Two steel hoops of 12 mm tube cross a robot and carry its satellite receiver. On each side both hoops end on one foot, which is screwed to the frame.

- The hoops' centres are 48 mm apart along the frame.
- Two M5 screws, 88 mm apart and centred on the hoops, go into the frame's side tube from above. The screws' heads are 9.5 mm across.
- The tube's top leaves a strip 18 mm wide beside the robot's cover.
- A 100 N sideways push on the receiver, 330 mm above the frame, lifts one foot with 92 N; the feet are 358 mm apart.
- Rain, wet paint.
- Quantity: 400 a year.

The hoops are steel, so a foot of S235 can be welded straight to them. It is laser-cut from 4 mm plate, 16 × 104 mm, and fits the 18 mm strip. Powder coat goes on after welding.

Each hoop pulls with 46 N, 14 mm from its screw's centre to the tube's face. That is 644 N mm on a section modulus of 43 mm³, or 15 MPa. Strength is not the limit: the 14 mm also leaves 9 mm between the screw's head and the tube for the weld and a key.

Welding pulls the two feet out of place, so the screw holes are 6.6 mm for M5.

The model, in build123d:

```python
"""Rail foot."""

from build123d import *

LOOSE = {3: 4.2, 4: 5.5, 5: 6.6}  # for screws into welded, folded or formed pieces
PLATE_T = 4
RAIL_FOOT, RAIL_SCREW_Y = (16, 104), 44
CUT = Mode.SUBTRACT
SIDES = (1, -1)


def pattern(size, at=(0, 0)):
    """The corners of a rectangle of screws; two if one side is 0."""
    return list(dict.fromkeys((at[0] + a * size[0] / 2, at[1] + b * size[1] / 2) for a in SIDES for b in SIDES))


with BuildPart() as foot:
    with BuildSketch():
        RectangleRounded(*RAIL_FOOT, 3)
        with Locations(*pattern((0, 2 * RAIL_SCREW_Y))):
            Circle(LOOSE[5] / 2, mode=CUT)
    extrude(amount=PLATE_T)

result = foot.part
```
